Each end of a small indoor robot's tubular body needs a cap that also carries the wheel's bearing, 600 a year. Distances run outward from the tube's end face, on the axle. The tube is 48 mm outside and 44.4 inside, with two rails whose tops lie 8.6 mm below the axle. A gearbox nose, 12 mm wide and 10 high, sticks out 3 mm. A 9.8 mm hub starts at 4 mm; its set screw, at 9.5 mm, is tightened from above. The bearing, 15 mm across and 4 wide, lies from 13.5 to 17.5 mm and must settle on the motor shaft's axis. Two 2.2 mm screws with 4.2 mm heads, at axle height and 14 mm to each side, pull the cap on. The wheel's inner face is at 8 mm; beyond it the wheel is hollow to 56.8 mm across. Rough handling can put 70 N along the axle and 40 N across it on the wheel, whose middle is at 21 mm.

The bearing has to sit deep inside the wheel, so a neck 18.4 mm across reaches out to it, braced by four ribs to the flared cup. With a spigot on one side and a neck on the other, the piece has no flat face to print from. Powder-printed PA12 needs none, and it is built upright for a round seat.

The seat is 15.3 mm, which leaves 0.15 mm of glue all round, so the bearing follows the shaft and not the print. Behind it a 13.6 mm bore leaves a shoulder that touches only the outer ring. It takes an inward push of 70 N at about 3 MPa; an outward pull is left to the glue.

A 12.4 x 10.4 mm pocket centres the gearbox to 0.2 mm each way. That is more than the 0.15 mm of glue can take up, so the cap's screws are tightened only once the bearing is in and has drawn the cap into line; their 2.8 mm holes leave room for it. The 44 mm spigot is cut away below the rails' tops, which keys the cap against turning. The cup flares to 60 mm and ends 0.8 mm short of the wheel. A 5.5 mm hole lets the key reach the set screw.

The part in FreeCAD (millimetres):

```python
"""Collar. A flared cup that closes the tube's end at x = 0; the wheel covers its open side."""

import FreeCAD as App
import Part
from FreeCAD import Vector

TUBE_R, TUBE_HALF, TUBE_EDGE = 24, 55.5, 0.5
BORE_R = 22.2
PLAY = 0.2  # a side, between plastic pieces
HEAD_ROOM_D = 4.6
UNDER_HEAD = 2
COLLAR_L, COLLAR_R, COLLAR_T, COLLAR_LAND = 7.2, 30, 1.3, 0.9
SPIGOT_L, SPIGOT_T, COLLAR_RIBS, COLLAR_SCREW_Y, COLLAR_HOLE_D = 3.5, 1.4, 4, 14, 2.8
BEARING_X = 69
BEARING_D = 15
BEARING_W = 4
NECK_D, NECK_BORE_D, BOND, KEY_HOLE_D = 18.4, 13.6, 0.15, 5.5  # the glue line lets the bearing settle on the motor shaft's axis
MOTOR_X, MOTOR_W, MOTOR_H = 58.5, 12, 10
POCKET_L = MOTOR_X - TUBE_HALF + 0.4  # for the gearbox's nose, in the collar
HUB_X = 59.5
HUB_D = 9.8
SET_SCREW_AT = 5.5
DECK_Z = -8.6
AXLE = Vector(1, 0, 0)


def polygon(points, z=0):
    """A face through (x, y) points, at height z."""
    corners = [Vector(x, y, z) for x, y in points]
    return Part.Face(Part.makePolygon(corners + corners[:1]))


def turned(points):
    """A solid of revolution round the axle, from (x, radius) points."""
    return polygon(points).revolve(Vector(0, 0, 0), AXLE, 360)


spigot_r, seat, seat_r = BORE_R - PLAY, BEARING_X - TUBE_HALF, BEARING_D / 2 + BOND
end, floor = seat + BEARING_W, POCKET_L + COLLAR_T

cup = turned([(0, 0), (COLLAR_T, 0), (COLLAR_T, 23.2), (COLLAR_L, COLLAR_R - COLLAR_T), (COLLAR_L, COLLAR_R - 0.3), (COLLAR_L - 0.3, COLLAR_R),
              (COLLAR_L - COLLAR_LAND, COLLAR_R), (0.3, TUBE_R + 0.1), (0, TUBE_R - TUBE_EDGE)])

# spigot; its ends are keyed on the tube's rails
spigot = turned([(0, spigot_r), (0.5 - SPIGOT_L, spigot_r), (-SPIGOT_L, spigot_r - 0.5), (-SPIGOT_L, spigot_r - SPIGOT_T), (0, spigot_r - SPIGOT_T)])
spigot = spigot.cut(Part.makeBox(SPIGOT_L, 2 * TUBE_R, TUBE_R, Vector(-SPIGOT_L, -TUBE_R, DECK_Z + PLAY - TUBE_R)))

# the bearing's neck, with ribs out to the cone, and pads for the screws
neck = Part.makeCylinder(NECK_D / 2, end, Vector(0, 0, 0), AXLE)
rib = polygon([(1, NECK_BORE_D / 2), (seat - 2, NECK_BORE_D / 2), (2, TUBE_R + 0.5), (1, TUBE_R)], -COLLAR_T / 2).extrude(Vector(0, 0, COLLAR_T))
ribs = [rib.rotated(Vector(0, 0, 0), AXLE, 90 + (k + 0.5) * 360 / COLLAR_RIBS) for k in range(COLLAR_RIBS)]
pads = [Part.makeCylinder(HEAD_ROOM_D / 2 + 1, UNDER_HEAD, Vector(0, y, 0), AXLE) for y in (-COLLAR_SCREW_Y, COLLAR_SCREW_Y)]
collar = cup.multiFuse([spigot, neck] + ribs + pads).removeSplitter()

# pocket for the gearbox's nose; room for the hub; the bearing's seat, whose shoulder takes side knocks
pocket_w, pocket_h = MOTOR_W + 2 * PLAY, MOTOR_H + 2 * PLAY
collar = collar.cut(Part.makeBox(POCKET_L, pocket_w, pocket_h, Vector(0, -pocket_w / 2, -pocket_h / 2)))
mouth = [e for e in collar.Edges
         if isinstance(e.Curve, Part.Line) and abs(e.CenterOfMass.x) < 0.01 and e.CenterOfMass.Length < MOTOR_W]
collar = collar.makeChamfer(0.5, mouth)
collar = collar.cut(turned([(POCKET_L, 0), (POCKET_L, HUB_D / 2 + 0.6), (floor, HUB_D / 2 + 0.6), (floor, NECK_BORE_D / 2), (seat, NECK_BORE_D / 2), (seat, seat_r),
                            (end - 0.4, seat_r), (end, seat_r + 0.4), (end, 0)]))

# the key reaches the hub's set screw from above
collar = collar.cut(Part.makeCylinder(KEY_HOLE_D / 2, NECK_D, Vector(HUB_X + SET_SCREW_AT - TUBE_HALF, 0, 0)))
for y in (-COLLAR_SCREW_Y, COLLAR_SCREW_Y):
    collar = collar.cut(Part.makeCylinder(COLLAR_HOLE_D / 2, UNDER_HEAD + 2, Vector(-1, y, 0), AXLE))

result = collar.removeSplitter()
Part.show(result)
```
